- Keeps a dust drawer shut in the brush deck of a floor-cleaning robot. A cleaner pulls the drawer off it by hand every day, and pushes it back without seeing it.
- Datum: the inner face of the deck's side plate, 3 mm of 304 stainless, on which the part is fixed for good.
- Drawer: with it shut, its 3 mm end wall stands 4 mm from the datum. The wall holds a bought rubber socket for a 7.5 mm ball and a 6 mm neck, with lips 2 mm thick on each side of the wall.
- Scrubbing water and grit all around.
- 1,000 a year.

The socket spans 2 + 3 + 2 = 7 mm, so the neck is 6 mm in diameter and 7 long, and the head behind it is 7.5. From there the head tapers over 3 mm to a 3 mm tip, which finds the socket when the drawer is pushed in blind.

Of the 4 mm between plate and drawer, the rubber lip takes 2. A collar 10 mm wide and 2 thick fills the rest, so the drawer stops against it and doesn't rattle.

Behind the collar a spigot of 5 x 3 mm fits a hole in the side plate, which places the stud and lets it be welded there. I use 304, like the plate, so the joint welds well and doesn't rust. The stud is turned from bar in one chucking, head first, and parted off behind the spigot.

The model, in FreeCAD:

```python
"""Box stud."""

import FreeCAD as App
import Part
from FreeCAD import Vector

WALL = 3
CATCH_NECK = 6
CATCH_LIP = 2
STUD_COLLAR = 2
PLATE_T = 3


def turned(points):
    """The half section of a round piece through (diameter, z)."""
    corners = [Vector(d / 2, 0, z) for d, z in points]
    return Part.Face(Part.makePolygon(corners + corners[:1]))


def solid_profile(profile):
    return turned([(0, profile[0][1]), *profile, (0, profile[-1][1])])


def stud_head(sheet):
    """A ball stud from its tip to its collar, for a socket in a sheet of this thickness."""
    neck = STUD_COLLAR + 2 * CATCH_LIP + sheet
    return [(3, neck + 5.5), (7.5, neck + 2.5), (7.5, neck + 1.5), (CATCH_NECK, neck), (CATCH_NECK, STUD_COLLAR), (10, STUD_COLLAR), (10, 0)]


BOX_STUD = [*stud_head(WALL), (5, 0), (5, -PLATE_T)]

stud = solid_profile(BOX_STUD).revolve(Vector(0, 0, 0), Vector(0, 0, 1), 360)

result = stud
Part.show(result)
```
